Put a 30:1 first reduction on a small toy motor. Datum: the motor's face, on its axis, positive along the shaft.

The shaft is 0.8 mm and ends at 4.0. The motor's nose, 2.2 across, ends at 0.5. A stop with a 4.2 mm arch stands over the axis up to 1.3, and a plain wall crosses it at 9.1.

The driven wheel is nylon: 30 teeth, module 0.3, 20° pressure angle, 1.8 wide. Its axis crosses at right angles, 3.9 along and 6.0 to the side. The shaft turns clockwise, seen from its free end, at 8,500 rpm. The teeth in mesh must then move away from the motor.

When a child pushes the toy along, the wheel must not turn back, and it thrusts with 6.7 N along the shaft, either way. The part goes on by hand press, without a gauge. Two per toy make 400,000 a year.

A 30-tooth wheel and a 30:1 ratio mean one start. The wheel's pitch radius is 4.5, which leaves 1.5 for the worm: 3 mm pitch diameter, 3.6 outside, clear of the 4.2 mm arch. The lead angle is 5.7°, low enough for friction above about 0.1 to hold the wheel, which needs a test. Clockwise drive with the teeth moving away calls for a right-hand thread.

Acetal runs well on nylon, and moulding gives the thread in one shot, parted through the axis.

The bore is blind, so the shaft's end sets the position and no gauge is needed. It is 0.9 mm wide with three flats at 0.72, which the shaft crushes. The fit then forgives small errors in size.

The thread is 6 mm long, with the wheel near its middle. A rounded 1.8 mm tip ends about 0.1 mm before the wall. Thrust that way goes into the wall, and doesn't pull the worm off its shaft.

CAD program (build123d, mm):

```python
"""Worm. One start, right hand; z = 0 is the end toward the motor. It is pressed on until the shaft meets the floor of its bore."""

import math
from build123d import *

FIT = 0.1  # between pieces that locate each other
PLAY = 0.15  # where a piece is trapped between two others
LEAD = 0.3  # lead-in chamfers
PRESSURE = 20
WORM_MODULE = 0.3
WORM_PITCH_D = 3
CRUSH_GRIP = 0.08
MOTOR_SHAFT_D = 0.8
MOTOR_SHAFT_L = 4
MOTOR_NOSE_L = 0.5
MOTOR_Y = 4.5  # its face, in the toy's coordinates, as are WORM_Y and WORM_TIP_Y
WORM_Y = MOTOR_Y + MOTOR_NOSE_L + PLAY
WORM_L, WORM_COLLAR, WORM_TIP_D, WORM_TIP_Y = 6, 0.8, 1.8, 13.45
WORM_BORE_L = MOTOR_Y + MOTOR_SHAFT_L - WORM_Y  # blind


def tan(degrees):
    return math.tan(math.radians(degrees))


def peg(start, way, d, length, mode=Mode.ADD, draft=0.0):
    """A round peg or hole from start, d across there, that tapers along the way."""
    foot = Plane(start, z_dir=way)
    add(Solid.make_cone(d / 2, d / 2 - length * tan(draft), length, foot) if draft else Solid.make_cylinder(d / 2, length, foot), mode=mode)


def post(at, d, z, mode=Mode.ADD, draft=0.0):
    peg((*at, z[0]), (0, 0, z[1] - z[0]), d, abs(z[1] - z[0]), mode, draft)


def lead_in(mouth, way, d, size=LEAD):
    peg(mouth, way, d + 2 * size, size, Mode.SUBTRACT, 45)


def crush_bore(d):
    """A little wider than its shaft, with three flats that the shaft crushes."""
    with BuildSketch() as bore:
        Circle((d + FIT) / 2)
        RegularPolygon((d - CRUSH_GRIP) / 2, 3, major_radius=False, mode=Mode.INTERSECT)
    return bore.sketch


lead, pitch = math.pi * WORM_MODULE, WORM_PITCH_D / 2
root, tip = pitch - 1.25 * WORM_MODULE, pitch + WORM_MODULE
corners = ((root, -1), (tip + FIT, -1), (tip + FIT, 1), (root, 1))
gap = Face(Wire.make_polygon([(r, 0, way * (lead / 4 + (r - pitch) * tan(PRESSURE))) for r, way in corners]))
turn, bore = Solid.sweep(gap, Wire([Edge.make_helix(lead, lead, pitch)]), is_frenet=True), crush_bore(MOTOR_SHAFT_D)
with BuildPart() as thrust_end:
    post((0, 0), WORM_TIP_D, (WORM_L, WORM_TIP_Y - WORM_Y))
    fillet(thrust_end.edges().group_by(Axis.Z)[-1], WORM_TIP_D / 3)
    post((0, 0), 2 * (tip - FIT), (WORM_L, WORM_L + WORM_COLLAR))
with BuildPart() as worm:
    post((0, 0), 2 * tip, (0, WORM_L))
    for k in range(-1, math.ceil(WORM_L / lead) + 1):
        add(Pos(0, 0, k * lead) * turn, mode=Mode.SUBTRACT)
    add(thrust_end.part)
    extrude(bore, WORM_BORE_L, dir=(0, 0, 1), mode=Mode.SUBTRACT)
    lead_in((0, 0, 0), (0, 0, 1), MOTOR_SHAFT_D - 2 * CRUSH_GRIP, LEAD)

result = worm.part
```
